- Two shafts of a mower's wheel drive stand end to end, possibly up to 0.3 mm out of line. This piece joins them, and the halves must plug together blind.
- Datum: gearbox front face, mm outward.
- Driving hub: 20 across, end face at 19.5, with a slot 5.1 wide and 3.4 deep across it.
- Driven shaft: head 20 across, end face at 23.1, with a slot of the same width and depth at right angles to the first.
- The motor's own shaft, 8 across, sticks out of the hub to 22 and must never touch.
- Torque 8 N m at peak, both directions, at up to 60 rpm.
- Dry, enclosed and greased once at most.
- 20,000 a year.

Two crossed slots call for a disc with a tongue on each face at right angles. Each tongue slides in its slot, so an offset loads the bearings only with sliding friction.

The faces stand 3.6 mm apart. A disc 3 mm thick leaves 0.3 mm on each side. The tongues are 5 mm wide, for 0.1 mm of play, and 3.4 mm high, of which 3.1 mm engages.

The motor shaft's tip reaches into the disc, so a 9 mm bore runs right through and leaves 0.5 mm round it, more than the offset. The bore splits each tongue in two. At 8 N m each half takes about 600 N on 18 mm², or 33 MPa, which steel carries easily at this slow sliding.

As drawn, with a square-edged slot in the driven shaft, the halves don't plug together blind: the disc can lie 0.5 mm off along the hub's slot and the shafts 0.3 mm out of line, 0.8 mm in all, but the square-edged tongue has only 0.05 mm of play on each side. So, before this is made, the driven shaft's designer is asked for a chamfer of 0.8 mm at 45° on both edges of the slot's mouth, which catches the tongue up to 0.85 mm off. 2.3 mm of that tongue's height then bears, at about 44 MPa, which steel still carries. The tongue itself stays square: a punch that pressed the chamfer there would need a flat of at least 0.1 mm at its edge, and the step that this leaves on the tongue would catch on the slot.

Pressing from powder, with two punches above and two below, forms both tongues and the bore in one stroke. Milling two crossed tongues on 20,000 discs would cost far more. The pores hold oil for the sliding faces.

CAD program (CadQuery, mm):

```python
"""Coupling slider. Z points outward; z = 0 is the disc's face toward the driving hub, 19.8 mm from the gearbox front face."""

import cadquery as cq

COUPLING_D = 20
SLIDER_T = 3
SLIDER_BORE = 9
TONGUE_W = 5
TONGUE_H = 3.4  # the tongues are square-edged: the driven shaft's slot needs a 0.8 mm chamfer at its mouth to lead the outer one in

disc = cq.Workplane("XY").circle(COUPLING_D / 2).extrude(SLIDER_T)
inner_tongue = cq.Workplane("XY").rect(TONGUE_W, 2 * COUPLING_D).extrude(-TONGUE_H)
outer_tongue = (
    cq.Workplane("XY")
    .workplane(offset=SLIDER_T)
    .rect(2 * COUPLING_D, TONGUE_W)
    .extrude(TONGUE_H)
)
washer = (
    cq.Workplane("XY")
    .workplane(offset=-TONGUE_H)
    .circle(COUPLING_D / 2)
    .circle(SLIDER_BORE / 2)
    .extrude(SLIDER_T + 2 * TONGUE_H)
)

# its two crossed tongues float in the hub and the wheel shaft
slider = disc.union(inner_tongue).union(outer_tongue).intersect(washer)

result = slider
```
